This cover closes a watertight carrying case (3,000 a year, -25 to +70 °C) and must stay open unaided, past upright, with 55 mm of room inside for padding. Taking the centre of the base's 620 x 460 mm opening at its rim as datum (x to the right, y to the rear, z up), it meets a sealing tongue 3 mm wide and 5.4 mm high, 6.5 mm outside the opening, which must squeeze a 7 mm sponge cord by a third; a 4 mm hinge pin at y = 254, z = 0, free over 48.6, 47.6, 21.6, 21.6 and 23.6 mm at x = 0, ±94.5, ±176.5, ±223.5 and ±267.5; and a stop face at y = 246. Four 40 mm wide hooks, at x = ±201.5 in front and mid-way on both ends, pull down with up to 430 N each, 19 mm outside the opening and 10 mm above the rim, with 8 mm padlock holes 33.5 mm to either side of them, 23 mm out. The lid's rim must also match the tabs on the base's rim: on both ends at y = ±69 and ±88, 30 mm out, over the lugs of the end handles, and on the left end at y = ±150 and ±189, 33 mm out.

The lid has to seal, hinge and take four hooks, so I mould it in one piece from PP, in an impact grade for the cold, with 4 mm walls and 1° of draft.

The groove is 10 mm deep: 10 - 5.4 leaves 4.6 mm for the 7 mm cord, a squeeze of 34%. At 6.4 mm wide it grips the cord without glue. A band round it leaves about 3.3 mm of wall on each side, and its rounded edge clears the hooks.

Each hook drops over a round bead, 4 mm thick, into a trough behind it. Ribs beside the bead tie it to the shell and guard the hook.

Nine knuckles of 12 mm diameter fill the hinge's gaps. Their bores are made of slots that open up and down in turn, so both mould halves form them and no long side core is needed. Fins on the knuckles meet the base's stop face at 110°, where the lid's own weight keeps it open.

The part in CadQuery (millimetres):

```python
"""Lid. Built rim up like the base, then mirrored into its closed position."""

from math import cos, radians, sin, tan
import cadquery as cq

LENGTH, WIDTH, CORNER_R = 620, 460, 18
LID_DEPTH = 58
WALL, FLOOR_R, DRAFT, RIB_DRAFT = 4, 10, 1, 0.5
RUNNER, RUNNER_W, SPRUE_BOSS_D = 5, 2.5, 5  # ribs over the lid
FLANGE_OUT, FLANGE_T, GUARD_OUT, TOE_OUT, TOE_R = 16, 3.5, 33, 9, 12
SUNK = 1  # how far a rib's profile stops short of the flange's rim face, or reaches into the lug that it joins
RIB_T, GUSSET_T, RIB_IN = 4, 3, 20  # thinner than the tabs that they carry
LID_GUARD_H, GUARD_R = 44, 20  # the guard ribs keep their full height beside the latches
EYE_D, EYE_OUT, EYE_OFFSET, EYE_LUG_END, EYE_LUG_R = 8, 23, 33.5, 44, 12
WING_END = (12, 106)  # where the outer front eye lugs run into the corners
FOOT_Y, FENDER_Y, FOOT_W = 150, 189, 8  # two pairs of ribs on the left end
SEAL_OUT = 6.5
GROOVE_W, GROOVE_DEPTH, BAND_OUT, BAND_H, BAND_R = 6.4, 10, 13, 13.5, 3.5  # the band round the groove is rounded to clear the hooks
OPEN = 110
HINGE_OUT, KNUCKLE_R, KNUCKLE_GAP, STRAP = 24, 6, 0.6, 9
SHUT_OFF = 4  # the angle at which steel of core and cavity meets
KNUCKLE_EDGES = (24, 71, 118, 166, 187, 213, 234, 256, 279, 301)
STOP_FROM = 7
STOP_TO = 12
PIN_D = 4
PLAY = 0.2
LATCH_X = 201.5
LATCH_GAP = 41
BEAD_OUT, BEAD_Z, BEAD_R = 19, 10, 2
LUG_YS = (69, 88)
TAB_OUT, TAB_W = 30, 9  # rounded tabs and ribs at the rim, over the end handles' lugs


def pos(x, y):
    return cq.Location((x, y, 0))


def station(side, along=0):
    """A place on the inside opening: x points out of the case, y along its wall."""
    turn, half = {"right": (0, LENGTH), "rear": (90, WIDTH), "left": (180, LENGTH), "front": (-90, WIDTH)}[side]
    return cq.Location((0, 0, 0), (0, 0, 1), turn) * pos(half / 2, along)


LATCHES = [station("front", -LATCH_X), station("front", LATCH_X), station("left"), station("right")]
HANDLES = [station("left"), station("right")]
LUGS = [side * y for side in (-1, 1) for y in LUG_YS]
FEET = [station("left", side * y) for y in (FOOT_Y, FENDER_Y) for side in (-1, 1)]
EDGES = [-x for x in KNUCKLE_EDGES[::-1]] + list(KNUCKLE_EDGES)
SPANS = [((a + b) / 2, b - a - KNUCKLE_GAP) for a, b in zip(EDGES, EDGES[1:])]
LID_KNUCKLES = SPANS[1::2]
HINGE = station("rear") * pos(HINGE_OUT, 0)
GUARD_Y = (LATCH_GAP + RIB_T) / 2 + PLAY


def slope(height, angle=DRAFT):
    return height * tan(radians(angle))


def copies(body, places):
    """The body at each of these places."""
    return [body.val().moved(place) for place in places]


def rim(out):
    """The opening's outline, moved outward."""
    return cq.Sketch().rect(LENGTH + 2 * out, WIDTH + 2 * out).vertices().fillet(CORNER_R + out).reset()


def outline(*points):
    """A polygon of points (x, y), or (x, y, r) for a rounded corner."""
    corners = [p[:2] for p in points]
    shape = cq.Sketch().polygon([*corners, corners[0]])
    for p in points:
        if len(p) > 2:
            shape = shape.reset().vertices(cq.selectors.NearestToPointSelector((p[0], p[1], 0))).fillet(p[2])
    return shape.reset()


def drafted(profile, height, angle=DRAFT):
    """The profile drawn from the rim's plane to this height, narrowing by the angle."""
    return cq.Workplane("XY").placeSketch(profile).extrude(height, taper=angle)


def plate(profile, thick):
    """A drafted rib with this profile in x and z. It thins away from z = 0."""
    run = LID_DEPTH + WALL + RUNNER + 1
    root, edge = thick / 2, thick / 2 - slope(run, RIB_DRAFT)
    wedge = (
        cq.Workplane("YZ", origin=(-LENGTH, 0, 0))
        .polyline([(root, 0), (edge, run), (-edge, run), (-root, 0), (-edge, -run), (edge, -run)])
        .close()
        .extrude(2 * LENGTH)
    )
    return cq.Workplane("XZ", origin=(0, thick, 0)).placeSketch(profile).extrude(2 * thick).intersect(wedge)


def groove():
    """The seal's groove, which narrows toward its floor."""
    inside = drafted(rim(SEAL_OUT - GROOVE_W / 2), -GROOVE_DEPTH, -DRAFT)
    return drafted(rim(SEAL_OUT + GROOVE_W / 2), -GROOVE_DEPTH).cut(inside)


def tub(out):
    """The drafted body of a shell below its rim: its inside, or with out = WALL its outside."""
    return drafted(rim(out), -LID_DEPTH - out).faces("<Z").edges().fillet(FLOOR_R + out)


def flange():
    """The rim's flange with its padlock eyes and tabs."""
    near = LATCH_GAP / 2
    plain = outline((0, near), (GUARD_OUT, near), (GUARD_OUT, EYE_LUG_END, EYE_LUG_R), (0, EYE_LUG_END))
    wing = outline((0, near), (GUARD_OUT, near), (GUARD_OUT, EYE_LUG_END + 3, EYE_LUG_R), WING_END, (0, WING_END[1]))
    plain, wing = (drafted(lug, -FLANGE_T, RIB_DRAFT) for lug in (plain, wing))
    tab = cq.Workplane("XY").center(TAB_OUT / 2, 0).slot2D(TAB_OUT, TAB_W).extrude(-FLANGE_T, taper=RIB_DRAFT)
    pad = outline((0, -FOOT_W / 2), (GUARD_OUT, -FOOT_W / 2, 1), (GUARD_OUT, FOOT_W / 2, 1), (0, FOOT_W / 2))
    eye = cq.Workplane("XY").circle(EYE_D / 2).extrude(-FLANGE_T, taper=-RIB_DRAFT)
    lugs = [
        *copies(plain, [LATCHES[0], *LATCHES[2:]]),
        *copies(plain.mirror("XZ"), LATCHES[1:]),
        *copies(wing, [LATCHES[1]]),
        *copies(wing.mirror("XZ"), [LATCHES[0]]),
        *copies(tab, [place * pos(0, y) for place in HANDLES for y in LUGS]),
        *copies(drafted(pad, -FLANGE_T, RIB_DRAFT), FEET),
    ]
    eyes = copies(eye, [place * pos(EYE_OUT, s * EYE_OFFSET) for place in LATCHES for s in (-1, 1)])
    body = drafted(rim(FLANGE_OUT), -FLANGE_T, RIB_DRAFT).union(cq.Workplane("XY").newObject(lugs))
    return body.cut(cq.Workplane("XY").newObject(eyes))


def runners():
    """The low ribs across the floor, which meet but do not cross, and the boss for the sprue in its middle."""
    height = -WALL - RUNNER
    inner, outer, end = LATCH_X - GUARD_Y, LATCH_X + GUARD_Y, LENGTH / 2 - RIB_IN + SUNK
    return (
        cq.Workplane("XY", origin=(0, 0, -LID_DEPTH))
        .circle(SPRUE_BOSS_D / 2)
        .extrude(height, taper=DRAFT)
        .pushPoints([(x, 0) for x in (-outer, -inner, inner, outer)])
        .rect(RUNNER_W, WIDTH - 2 * (RIB_IN - SUNK))
        .extrude(height, taper=DRAFT)
        .pushPoints([(0, -GUARD_Y), (0, GUARD_Y)])
        .rect(2 * inner, RUNNER_W)
        .extrude(height, taper=DRAFT)
        .pushPoints([(side * (outer + end) / 2, y) for side in (-1, 1) for y in (-GUARD_Y, GUARD_Y)])
        .rect(end - outer, RUNNER_W)
        .extrude(height, taper=DRAFT)
    )


def straps(length):
    """The middles of the odd number of equal straps that make up a knuckle."""
    count = 2 * round((length / STRAP - 1) / 2) + 1
    return [(k - (count - 1) / 2) * length / count for k in range(count)]


def pin_slots(length, up):
    """A knuckle's slots, which open down (-1) and up (1) in turn and so form its bore without a side core.
    They widen toward their mouths, so that neighbouring blades shut on a slope."""
    r, mouth, ys, slots = (PIN_D + PLAY) / 2, up * (KNUCKLE_R + 1), straps(length), []
    half, flare = length / len(ys) / 2, slope(KNUCKLE_R + 1, SHUT_OFF)
    for y in ys[up > 0::2]:
        a, b = y - half - (y == ys[0]) * KNUCKLE_GAP / 2, y + half + (y == ys[-1]) * KNUCKLE_GAP / 2
        blade = (
            cq.Workplane("YZ", origin=(-KNUCKLE_R, 0, 0))
            .polyline([(a - flare, mouth), (b + flare, mouth), (b - flare, -mouth), (a + flare, -mouth)])
            .close()
            .extrude(2 * KNUCKLE_R)
        )
        slot = (
            cq.Workplane("XZ", origin=(0, length, 0))
            .moveTo(-r, 0)
            .threePointArc((0, -up * r), (r, 0))
            .lineTo(r + 0.3, mouth)
            .lineTo(-r - 0.3, mouth)
            .close()
            .extrude(2 * length)
        )
        slots.append(slot.intersect(blade))
    return slots


def knuckle(length):
    """A hinge knuckle on a neck that lies below the rim."""
    root = BAND_OUT - HINGE_OUT - 0.5
    arm = plate(outline((0, 0), (root, 0), (root, -WALL), (0, -WALL)), length)
    body = plate(cq.Sketch().circle(KNUCKLE_R), length).union(arm)
    for slot in pin_slots(length, -1) + pin_slots(length, 1):
        body = body.cut(slot)
    return body


def fin_places():
    """Where the lid's stop fins lie along the hinge."""
    return [y + strap for y, length in LID_KNUCKLES for strap in straps(length)[::2]]


def stop_fin():
    """A fin on the lid's knuckles, whose face lies on the base's stop face when the lid is open."""
    a, gap, root = radians(OPEN), HINGE_OUT - FLANGE_OUT, KNUCKLE_R / 2
    near, far = [(-gap * cos(a) + t * sin(a), gap * sin(a) + t * cos(a)) for t in (STOP_FROM, STOP_TO)]
    return plate(outline((root, KNUCKLE_R - SUNK), near, far, (far[0] + 0.3, 0), (root, SUNK - KNUCKLE_R)), WALL)


def latch_ledge():
    """A trough and a round bead between two guard ribs of the lid."""
    inner, outer, crest, trough, r = BEAD_OUT - BEAD_R, BEAD_OUT + BEAD_R, -BEAD_Z - BEAD_R, 0.5 - FLANGE_T, BEAD_R - 0.1
    profile = outline((BAND_OUT - SUNK, 0), (outer + slope(BEAD_Z), 0), (outer, crest, r), (inner, crest, r), (inner - slope(BEAD_Z), trough), (BAND_OUT - SUNK, trough))
    return plate(profile, 2 * GUARD_Y)


# the latches' guard ribs and the ribs on the left end
low, tip = -(LID_DEPTH + WALL + RUNNER), GUARD_OUT - 0.2
root = [(-RIB_IN, low), (-RIB_IN, -SUNK), (tip, -SUNK)]
guard = plate(outline(*root, (tip - slope(LID_GUARD_H, RIB_DRAFT), -LID_GUARD_H, GUARD_R), (TOE_OUT, low, TOE_R)), RIB_T)
fender = plate(outline(*root, (tip - 0.1, -FLANGE_T - SUNK), (TOE_OUT, low, TOE_R)), RIB_T)

neck = HINGE_OUT - KNUCKLE_R + SUNK
gusset = plate(outline((0, -SUNK), (TAB_OUT - 2, -SUNK), (TAB_OUT - 2.1, -FLANGE_T - SUNK), (0, FLOOR_R - LID_DEPTH)), GUSSET_T)
brace = plate(outline((0, -SUNK), (neck, -SUNK), (neck - 0.1, -KNUCKLE_R), (WALL - SUNK, FLOOR_R - LID_DEPTH), (0, FLOOR_R - LID_DEPTH)), GUSSET_T)
band = drafted(rim(BAND_OUT), -BAND_H).faces("<Z").edges().fillet(BAND_R)

ribs = [
    *copies(guard, [place * pos(0, s * GUARD_Y) for place in LATCHES for s in (-1, 1)]),
    *copies(fender, FEET),
    *copies(latch_ledge(), LATCHES),
    *copies(gusset, [place * pos(0, y) for place in HANDLES for y in LUGS]),
    *copies(brace, [station("rear", y) for y in fin_places()]),
]
hinge = [
    *[knuckle(length).val().moved(HINGE * pos(0, y)) for y, length in LID_KNUCKLES],
    *copies(stop_fin(), [HINGE * pos(0, y) for y in fin_places()]),
]
lid = (
    cq.Workplane("XY")
    .newObject([tub(WALL).val(), flange().val(), runners().val(), band.val(), *ribs])
    .combine()
    .cut(tub(0))
    .cut(groove())
    .union(cq.Workplane("XY").newObject(hinge))
    .mirror("XY")
)

result = lid
```
